- Presses one leaf of a forked bronze contact onto a bus bar, so that the grip doesn't depend on the bronze.
- Datum: the fork's floor and its centre plane. The leaf is 16 mm wide. Its outer face stands 8.3 mm from centre up to height 21, above a corner bend that ends at height 3.6, then slopes in to 3.0 mm at height 51.
- A 3 mm rivet crosses the fork at height 28. Its head can hold the spring from outside, and its length will be cut to suit.
- The bar pushes the leaf outward by 1.3 mm near height 50. At least 35 N is wanted there.
- Up to height 24 the fork sits in a moulded sleeve. At height 4 this leaves 9.1 mm from centre and 16.5 mm of width.
- Dry indoor air; 3,000 a year.

The sleeve leaves only 0.8 mm outside the leaf, so the spring must be a flat strip. I make it 0.76 mm thick and 16 mm wide, like the leaf, in C45 cut and bent soft, then hardened.

It is an L. The long side lies on the leaf's straight root from height 4, just above the corner bend. A lip at height 49.5 turns in to touch the sloping leaf, set 0.2 mm too far in so that it always presses.

Under load the strip bears on the root at height 21, pulls on the rivet at 28 and pushes at 49.5. That gives about 27 N/mm, so 1.3 + 0.2 mm makes 40 N. At the 3.2 mm rivet hole the stress is 40 × 21.5 / 1.23 = 700 MPa. Soft steel would stay bent at that; hardened C45 springs back. The bend has a 1.2 mm inside radius.

The model, in FreeCAD:

```python
"""Backing spring."""

import FreeCAD as App
import Part
from FreeCAD import Vector
import math

STAB_W = 16
BACKING_T = 0.76
ROOT = 8.3
KNEE = 21
PINCH = (3, 51)
RIVET_AT = 28


def leaf_face(z):
    return ROOT - (ROOT - PINCH[0]) * (z - KNEE) / (PINCH[1] - KNEE)


lip, preload = PINCH[1] - 1.5, 0.2
tip = leaf_face(lip) - preload
foot = 4
y = -STAB_W / 2

# The bend, by its inner and outer radius
r = 1.2
R = r + BACKING_T
cx, cz = ROOT - r, lip - r
s = math.sqrt(0.5)

p1 = Vector(tip, y, lip)
p2 = Vector(cx, y, lip)
p3 = Vector(ROOT, y, cz)
p4 = Vector(ROOT, y, foot)
p5 = Vector(ROOT + BACKING_T, y, foot)
p6 = Vector(ROOT + BACKING_T, y, cz)
p7 = Vector(cx, y, lip + BACKING_T)
p8 = Vector(tip, y, lip + BACKING_T)

section = Part.Wire([
    Part.LineSegment(p1, p2).toShape(),
    Part.Arc(p2, Vector(cx + r * s, y, cz + r * s), p3).toShape(),
    Part.LineSegment(p3, p4).toShape(),
    Part.LineSegment(p4, p5).toShape(),
    Part.LineSegment(p5, p6).toShape(),
    Part.Arc(p6, Vector(cx + R * s, y, cz + R * s), p7).toShape(),
    Part.LineSegment(p7, p8).toShape(),
    Part.LineSegment(p8, p1).toShape(),
])
spring = Part.Face(section).extrude(Vector(0, STAB_W, 0))

rivet_hole = Part.makeCylinder(3.2 / 2, 2 * ROOT, Vector(0, 0, RIVET_AT), Vector(1, 0, 0))
spring = spring.cut(rivet_hole)

result = spring
Part.show(result)
```
